Two photoelectric sensors look forward between a stacker's forks to tell whether a pallet is fully on. Design the piece that holds them on the fork carriage.

Heights are from the fork blades' top, y from the truck's centre line.
- The sensors' axes are at height 20, y = ±45. Each has a base 54 mm wide and 36 mm high, with M4 screws 21 mm either side of its axis, and a lead that leaves from the back.
- The sensors' bases lie in the plane of the carriage's lower bar's rear face.
- That bar's lower edge is at height 41, but a bevel takes away its rear face up to 66. A shelf begins at 140, and reaches 107 mm back from that face.
- At their closest, the forks' inner edges are at y = ±125.
- Two 60 g sensors, indoors, moving with the carriage; 200 a year.

The sensors' bases share a plane with the bar's rear face, so a flat plate behind both is enough. It is 160 mm wide, laser-cut from 10 mm S355 and welded to the bar.

It reaches from 2 mm below the blades' top to 110 mm above it. The lower end backs the whole sensor base. The upper end lies on 44 mm of the bar's flat face above the bevel, and stays 30 mm below the shelf. The shelf reaches too far back for a torch to slant in under it, so the plate is welded along its top before the shelf goes on. At y = ±80 the plate stands 45 mm clear of the forks at their closest.

Each sensor has a 12 mm hole behind it for the lead, so nothing hangs in front where a pallet could catch it. The four M4 holes are tapped in the plate. Its 10 mm takes the 7 mm of screw that passes a 3 mm sensor base, with no tip standing out behind.

CAD program (CadQuery, mm):

```python
"""Sensor hanger. z is from the floor, with the fork blades' top at 120; x runs from the fork shanks' front toward the tips, the way the sensors look, which is the truck's REAR."""

import cadquery as cq

SIDES = (-1, 1)
PLATE = 10
FORK_T = 35
FORK_TOP = 120
BAR_T = 25
BAR_BACK = -FORK_T - BAR_T
HEEL_SENSOR_AT = (45, FORK_TOP + 20)
HANGER_HALF, HANGER_Z = 80, (FORK_TOP - 2, 230)

HEEL_SENSORS = [(s * HEEL_SENSOR_AT[0], HEEL_SENSOR_AT[1]) for s in SIDES]
HEEL_HOLES = [(s * 21, 0) for s in SIDES]
HEEL_SCREWS = [(y + dy, z + dz) for y, z in HEEL_SENSORS for dy, dz in HEEL_HOLES]

hanger = (
    cq.Workplane("YZ", origin=(BAR_BACK - PLATE, 0, 0))
    .center(0, sum(HANGER_Z) / 2)
    .rect(2 * HANGER_HALF, HANGER_Z[1] - HANGER_Z[0])
    .extrude(PLATE)
    .edges("|X")
    .fillet(6)
    .faces(">X")
    .workplane(origin=(BAR_BACK, 0, 0))
    .pushPoints(HEEL_SENSORS)
    .hole(12)
    .pushPoints(HEEL_SCREWS)
    .hole(4)
)

result = hanger
```
